On each side of a pallet truck's chassis, this part holds the pivot about which a lifting crank swings, and it also braces a caster's seat. With y measured back from the truck's nose and z up from the floor, the pivot's 40 mm round boss is centred at y 172, z 175; the deck's underside is at z 330, the front skirt's inner face at y 69, the caster seat's top at z 120 from y 165 to 265, and a cross brace's face at y 275 from z 255 to 330. The crank's two cheeks run 11 mm either side of the part's mid-plane, the pivot pushes up and back with up to 13 kN, scanner leads must cross at about y 140, z 275, and 400 are needed a year.

The pivot force has to reach the deck, skirt and brace, all of which lie in or across one upright plane. A flat plate does that, laser-cut from 8 mm S355 and welded along those edges. At 8 mm it leaves 7 mm to each crank cheek, room for the boss's weld.

The boss sits in a 40.2 mm hole. Bearing stress there is 13,000/(8 × 40) = 41 MPa. The lower edge rests on the caster seat, and the front edge meets the skirt over 80 mm, then slopes away below z 250.

The leads pass through a window 105 × 55 mm with 20 mm corners. It leaves 50 mm of plate above the boss, and legs 41 and 60 mm wide up to the deck. In plain compression those legs see 13,000/(101 × 8) = 16 MPa.

The model, in build123d:

```python
"""Crank lug, drawn lying flat: x is the truck's y, y is its height z, both from the truck's own datum, and the thickness runs along z."""

from math import radians, sin, tan
from build123d import *

HEIGHT = 2000
CRANK_PIN = (172, 175)
SKIRT_T = 4
SKIRT_FRONT = 65
SKIRT_REAR = 283
DECK_LOW = 330
LUG_T = 8
LUG_BOSS = 40
BRACE_LOW = 255
CASTER_H = 110
SEAT_T = 10
CUT = Mode.SUBTRACT


def facing(edges, on):
    face = Face(Wire(edges))
    return on * (face if face.normal_at().Z > 0 else -face)


def outline(*corners, on=Plane.XY):
    """A face through corners (x, y). A third number rounds that corner; a negative one chamfers it."""
    points, edges, ends = [Vector(c[0], c[1]) for c in corners], [], []
    for k, (p, corner) in enumerate(zip(points, corners)):
        size = corner[2] if len(corner) > 2 else 0
        a, b = (points[k - 1] - p).normalized(), (points[(k + 1) % len(points)] - p).normalized()
        half = radians(a.get_angle(b)) / 2
        run = size / tan(half) if size > 0 else -size
        ends.append((p + a * run, p + b * run))
        if size > 0:
            edges.append(Edge.make_three_point_arc(ends[k][0], p + (a + b).normalized() * (size / sin(half) - size), ends[k][1]))
        elif size < 0:
            edges.append(Edge.make_line(*ends[k]))
    edges += [Edge.make_line(a[1], b[0]) for a, b in zip(ends, ends[1:] + ends[:1]) if (a[1] - b[0]).length > 1e-6]
    return facing(edges, on)


def oblong(x0, x1, y0, y1, radius=0, on=Plane.XY):
    return outline((x0, y0, radius), (x1, y0, radius), (x1, y1, radius), (x0, y1, radius), on=on)


def drill(points, d, on=Plane.XY, depth=None):
    """Holes from a plane down to a depth, or right through both ways."""
    with Locations(on), Locations(*[p[:2] for p in points]):
        Cylinder(d / 2, depth or 2 * HEIGHT, align=(Align.CENTER, Align.CENTER, Align.MAX if depth else Align.CENTER), mode=CUT)


with BuildPart() as lug:
    low, front, rear = CASTER_H + SEAT_T, SKIRT_FRONT + SKIRT_T, SKIRT_REAR - LUG_T
    extrude(outline((150, low), (245, low), (rear, BRACE_LOW), (rear, DECK_LOW), (front, DECK_LOW), (front, 250), (135, 185, 20)), LUG_T)
    drill([CRANK_PIN], LUG_BOSS + 0.2)
    extrude(oblong(110, 215, 245, 300, 20), LUG_T, mode=CUT)

result = lug.part
```
